This is the glowing chest of a desktop robot arm: it hides the inner frame and spreads the light of a ring of orange LEDs, bears no load, and meets a matching back half on a plane through the support post's axis. Measured from that axis and from the table, four 2.2 mm thread-forming screws come from behind through the frame's 4 mm ears, which straddle the seam, at 26.5 mm either side and 107 mm up and at 28.5 mm and 172 mm, and reach 9 mm in front of the seam; the 34 mm lamp board's face is 12.6 mm in front, centred 126.5 mm up. The 17 mm post enters from below, a shoulder cover from 12.5 mm left to 23.5 mm right, reaching 15.5 mm forward, drops in from above to a height of 185.6 mm, and left of 13 mm a bracket turns with 22.6 mm radius about a level axis 211 mm up. Indoors; 200 a year.

Nothing loads this cover, so its material is chosen for light: translucent resin, printed with the supports inside so that the face stays smooth. The wall is 2 mm, and the slightly domed face stands about 12 mm in front of the LEDs, which gives their light room to spread.

Four 6 mm bosses run from the ears to the face. Their 1.8 mm pilot holes are 9 mm deep and end 11 mm in front of the seam, 2 mm beyond the screws' tips. With the screws entering from behind, the front shows none.

Along the flanks a 1.2 mm lip stands 1.5 mm past the seam with 0.3 mm clearance, so the halves find each other and the joint there lets no straight line of light through. At the shoulder I cut a hollow of 24.2 mm radius, which leaves the bracket 1.6 mm. The post's hole is 17.6 mm across.

The part in build123d (millimetres):

```python
"""Torso front."""

import functools
import math
from build123d import *

GAP = 0.2                       # a side, round a servo or tube in a printed pocket
TORSO_WALL = 2
CLEAR = {2: 2.4, 2.2: 2.6, 2.5: 2.9, 3: 3.4, 4: 4.5}
PILOT = {2.2: 1.8}              # for thread-forming screws
HEAD_ROOM = {2: 4.6, 2.2: 4.8, 3: 6.2}
BIG_TAIL = 35.1
BIG_W = 24.7
SLIT_DEPTH = 5
SLIT_PITCH = 3.3
POST_D = 17
TORSO_HALF_DEPTH, TORSO_CREASE, TORSO_DOME_R = 27, 22.5, 330   # the back mirrors the front
TORSO_MIDDLE, TORSO_EDGE_R = 137, 2.8
TORSO_SEAM = [(0, 198), (12, 197), (24, 192.5), (33, 184), (38, 171), (39.5, 154), (38.5, 130), (35.5, 105), (30, 89), (18, 80.5), (0, 78)]
TORSO_FACE = [(0, 192), (12, 191), (24, 187.5), (32.5, 181), (36, 169), (36.5, 153), (35.5, 130), (32.5, 105), (27.5, 92), (17, 85), (0, 82.5)]
SWEEP_R = 24.2                                  # hollow under the turning bracket
SPINE_FOOT, SPINE_WALL = 84, 2.5
SPINE_TOP = 185.4
EAR_T = 4
BOSS_D = 7.6
BOSS_FLOOR = 2
SPINE_COMB_X = -6.6
EAR_PLACES = [(26.5, 107), (28.5, 172)]         # x, z of the torso's screws
RAIL_X = 26.5
BOARD_SIZE, BOARD_Y, BOARD_Z = (60, 50), 10.2, 137
BOARD_PORTS = {"power": (16, -BOARD_SIZE[1] / 2), "switch": (-13, -BOARD_SIZE[1] / 2),
               "camera": (RAIL_X, -3.5), "lamp": (RAIL_X, -12), "usb": (2.5, -20)}   # sockets on the controller board, inside the back half
USB_WINDOW = (13, 7.5)                          # in the torso's back, for the 12.35 x 6.5 grip of a USB-C plug
BEAM_Z = 211
J1_FACE = -13                                   # x of the turning bracket's near face
BLOCK_X = (-12.5, 23.5)
BLOCK_FRONT = -15.5
BLOCK_BACK = 15.2
X, Y, Z = Vector(1, 0, 0), Vector(0, 1, 0), Vector(0, 0, 1)


def frame(at, x_dir, z_dir):
    return Location(Plane(at, x_dir=x_dir, z_dir=z_dir))


BOARD = frame((0, BOARD_Y, BOARD_Z), -X, Y)


def block(xs, ys, zs, mode=Mode.ADD, r=0, along=Axis.Z, at=Location()):
    """A block between three pairs of faces, its edges along one axis rounded."""
    lows, highs = zip(*(sorted(pair) for pair in (xs, ys, zs)))
    solid = Solid.make_box(*(b - a for a, b in zip(lows, highs)), Plane(lows))
    add(at * (solid.fillet(r, solid.edges().filter_by(along)) if r else solid), mode=mode)


def pocket(xs, ys, zs, **options):
    block(xs, ys, zs, Mode.SUBTRACT, **options)


def boss(start, way, d, length, mode=Mode.ADD, at=Location()):
    add(at * Solid.make_cylinder(d / 2, length, Plane(start, z_dir=way)), mode=mode)


def bore(start, way, d, depth, at=Location()):
    boss(start, way, d, depth, Mode.SUBTRACT, at)


def both(size):
    return -size, size


def about(middle, width):
    return middle - width / 2, middle + width / 2


SERVO1_FOOT = BEAM_Z - BIG_TAIL
EARS = [(s * x, z) for s in both(1) for x, z in EAR_PLACES]
SPINE_BACK = BIG_W / 2 + GAP + SPINE_WALL
SPINE_SLITS = [SPINE_COMB_X + k * SLIT_PITCH for k in (3, 2, 1, 0)]
SPINE_COMB = (SPINE_SLITS[-1] - SLIT_PITCH, SPINE_SLITS[0] + SLIT_PITCH)


def torso_section(y, inset):
    """The torso's outline at depth y, drawn in by inset."""
    blend = (y / TORSO_CREASE) ** 2
    half = [Vector(a) + (Vector(b) - Vector(a)) * blend for a, b in zip(TORSO_SEAM, TORSO_FACE)]
    ring = half + [Vector(-p.X, p.Y) for p in half[-2:0:-1]]
    ring = ring[len(half) - 1:] + ring[:len(half) - 1]
    normals = [Z.cross(((p - a).normalized() + (b - p).normalized()).normalized()) for a, p, b in zip(ring[-1:] + ring, ring, ring[1:] + ring)]
    points = [((p - n * inset).X, y, (p - n * inset).Y) for p, n in zip(ring, normals)]
    return Face(Wire([Edge.make_spline(points, periodic=True, parameters=torso_steps())]))


@functools.cache
def torso_steps():
    gaps = [math.dist(a, b) for a, b in zip(TORSO_SEAM, TORSO_SEAM[1:])]
    gaps = gaps[::-1] + gaps
    return [sum(gaps[:k]) for k in range(len(gaps) + 1)]


def torso_body(side, inset):
    """Half the torso, solid: lofted flanks under a pillowed face."""
    dome_r = TORSO_DOME_R - inset
    with BuildPart() as part:
        loft([torso_section(side * y, inset) for y in (-1 if inset else 0, 9, 18, TORSO_HALF_DEPTH + 1)])
        with Locations(frame((0, side * (TORSO_HALF_DEPTH - TORSO_DOME_R), TORSO_MIDDLE), -side * Y, Z)):
            Sphere(dome_r, mode=Mode.INTERSECT)
        face = part.faces().filter_by(GeomType.SPHERE)[0]
        fillet(face.edges(), TORSO_EDGE_R - inset)
        bore((J1_FACE + 0.5 + inset, 0, BEAM_Z), -X, 2 * (SWEEP_R + inset), 30)
    return part.part


def torso_lip():
    with BuildPart() as part:
        extrude(Pos(Y=-3) * torso_section(0, TORSO_WALL + 0.3), 4.5, dir=Y)
        extrude(Pos(Y=-3) * torso_section(0, TORSO_WALL / 2), 2.5, dir=Y)
        extrude(Pos(Y=-3) * torso_section(0, TORSO_WALL + 1.5), 5, dir=Y, mode=Mode.SUBTRACT)
        block(both(50), both(5), (SPINE_FOOT + 4, SERVO1_FOOT), Mode.INTERSECT)
    return part.part


side = -1

outside, inside, bosses = torso_body(side, 0), torso_body(side, TORSO_WALL), torso_body(side, TORSO_WALL / 2)
with BuildPart() as part:
    add(outside)
    add(inside, mode=Mode.SUBTRACT)
    for x, z in EARS:
        start = (x, side * EAR_T / 2, z)
        add(Solid.make_cylinder(BOSS_D / 2 if side > 0 else 3, TORSO_HALF_DEPTH, Plane(start, z_dir=side * Y)) & bosses)
        if side > 0:
            bore(start, Y, CLEAR[2.2], 3)
            bore((x, EAR_T / 2 + BOSS_FLOOR, z), Y, HEAD_ROOM[2.2], TORSO_HALF_DEPTH)
        else:
            bore(start, -Y, PILOT[2.2], 9)
    if side < 0:
        add(torso_lip())
    else:
        pocket(SPINE_COMB, (0, SPINE_BACK + SLIT_DEPTH + 0.5), (SPINE_TOP, BEAM_Z), r=1.5)
        pocket(*(about(c, w) for c, w in zip(BOARD_PORTS["usb"], USB_WINDOW)), (0, TORSO_HALF_DEPTH), r=2.5, at=BOARD)
    pocket((BLOCK_X[0] - 1, BLOCK_X[1] + 0.3), (BLOCK_FRONT - 0.3, BLOCK_BACK + 0.3), (SPINE_TOP - 2, BEAM_Z), r=1.5)
    bore((0, 0, SPINE_FOOT), -Z, POST_D + 0.6, 10)

result = part.part
```
